A palletizing robot stands on a pedestal with four upright posts, and we need 4,000 posts a year. Each one joins a floor plate, whose top is 25 mm above the floor, to a top plate whose underside is at 672 mm; the posts stand on a 610 mm square, and horizontal rails 100 mm high tie them together right under the top plate. At worst a post takes 40 kN downwards and 7 kN sideways. Threaded M20 holes for the robot's bolts go through the top plate 274 and 220 mm from the two centre lines, next to each post, and the posts must stay clear of them. It is used indoors, in linty mill air.

The gap between the plates fixes the length: 672 − 25 = 647 mm. The load comes from any side, so a square tube suits better than a channel, and its flat faces take the rails without shaping. S235 welds readily to both plates.

I take 120 × 8 mm. Its section of about 3,400 mm² sees 12 MPa under 40 kN, and bending from the sideways force adds about 16, so the post is chosen for stiffness. Its inner face lies 245 mm from the centre line, which leaves 15 mm to the M20 holes.

Each post is a square saw cut from stock tube. Welding shuts both ends, so one 6 mm hole at mid-length lets the hot air out. The post is painted with the finished pedestal.

CAD program (CadQuery, mm):

```python
"""Pedestal leg, upright: z = 0 is its lower end, on the floor plate's top, 25 mm above the floor."""

import cadquery as cq

PEDESTAL_H = 700

FOOT_PLATE = (940, 25)
TOP_PLATE = (760, 30)
LEG = (120, 8)
SPOT_FACE = 2
TOP_PLATE_Z = PEDESTAL_H + SPOT_FACE - TOP_PLATE[1]
LEG_L = TOP_PLATE_Z - FOOT_PLATE[1]
VENT_D = 6


def vent(size, wall, length):
    return (
        cq.Workplane("YZ", origin=(size / 2, 0, length / 2))
        .circle(VENT_D / 2)
        .extrude(-(wall + 2))
    )


def box_tube(size, wall, length):
    outside = cq.Workplane("XY").rect(size, size).extrude(length).edges("|Z").fillet(2 * wall)
    inside = (
        cq.Workplane("XY")
        .rect(size - 2 * wall, size - 2 * wall)
        .extrude(length)
        .edges("|Z")
        .fillet(wall)
    )
    return outside.cut(inside).cut(vent(size, wall, length))


result = box_tube(*LEG, LEG_L)
```
